A vibrating feeder hangs beside its machine on a 10 mm steel bracket, which is clamped in one of the posts under the upper deck. This piece fills the post's upper part: from the bracket's top face to the deck's underside is 33 mm. One vertical M8 screw runs down through the deck, this piece and an 11 mm hole in the bracket into the post below, and is tightened to about 10 kN. The feeder tries to tilt the bracket with 22 N m. Quantity: 20 a year.

The clamped faces have to stay closed while the bracket pulls at them. A face of diameter d under a force F opens at about F·d/8. With 30 mm bar, 29 mm across the face after a 0.5 mm chamfer, that is 10,000 x 29/8 = 36 N m, well above the 22 N m.

The screw's force is the main load. Over the ring between 29 mm and the bracket's 11 mm hole it presses with 10,000/565 = 18 MPa, which aluminium 6061 takes easily. So the piece is a slice of bright bar, faced at both ends to 33 mm and drilled through at 9 mm to clear the M8 screw. It needs no thread, since the screw holds in the post below.

CAD program (build123d, mm):

```python
"""Post sleeve."""

from collections import namedtuple
from build123d import *

UP = (0, 0, 1)
STANDING = (Align.CENTER, Align.CENTER, Align.MIN)
HERE = Location()
CLEARANCE = {2: 2.4, 2.5: 2.9, 2.9: 3.2, 3: 3.4, 4: 4.5, 5: 5.5, 6: 6.6, 8: 9, 10: 11}
SUNK = "ISO10642"


def span(width, middle=0):
    return (middle - width / 2, middle + width / 2)


def seats(out, points):
    """Places whose z points out of the work."""
    return [Location(Plane(point, z_dir=out)) for point in points]


Fixing = namedtuple("Fixing", "kind d length grip seats frames", defaults=[(HERE,)])
STAND_X, STAND_Y = span(450), span(750)
LEG_L, FRAME_Z = 600, 125
DECK_T = 15
DECK_Z = FRAME_Z + LEG_L + DECK_T  # top of the main deck
POST_D, POST_L, POST_INSET = 30, 185, 30
UPPER_Y = (STAND_Y[0], STAND_Y[0] + 450)
UPPER_Z = DECK_Z + POST_L + DECK_T  # top of the upper deck
POSTS = [(x, y) for x in (STAND_X[0] + POST_INSET, STAND_X[1] - POST_INSET) for y in (UPPER_Y[0] + POST_INSET, UPPER_Y[1] - POST_INSET)]
SPLIT_POST = POSTS[1]  # the post next to the bowl
SHELF_T = 10
SHELF_AT = Pos(-95, 215, 882)
BOWL_X, BOWL_Y = -346, 69
BRACKET_AT = Pos(BOWL_X, BOWL_Y, SHELF_AT.position.Z)
SHORT_POST_L = BRACKET_AT.position.Z - DECK_Z
POST_SLEEVE_L = POST_L - SHORT_POST_L - SHELF_T
THROUGH_SCREW = Fixing(SUNK, 8, 70, DECK_T + POST_SLEEVE_L + SHELF_T, seats(UP, [(*SPLIT_POST, UPPER_Z)]))

with BuildPart() as sleeve:
    Cylinder(POST_D / 2, POST_SLEEVE_L, align=STANDING)
    chamfer(sleeve.edges().filter_by(GeomType.CIRCLE), 0.5)
    Hole(CLEARANCE[THROUGH_SCREW.d] / 2)

result = sleeve.part
```
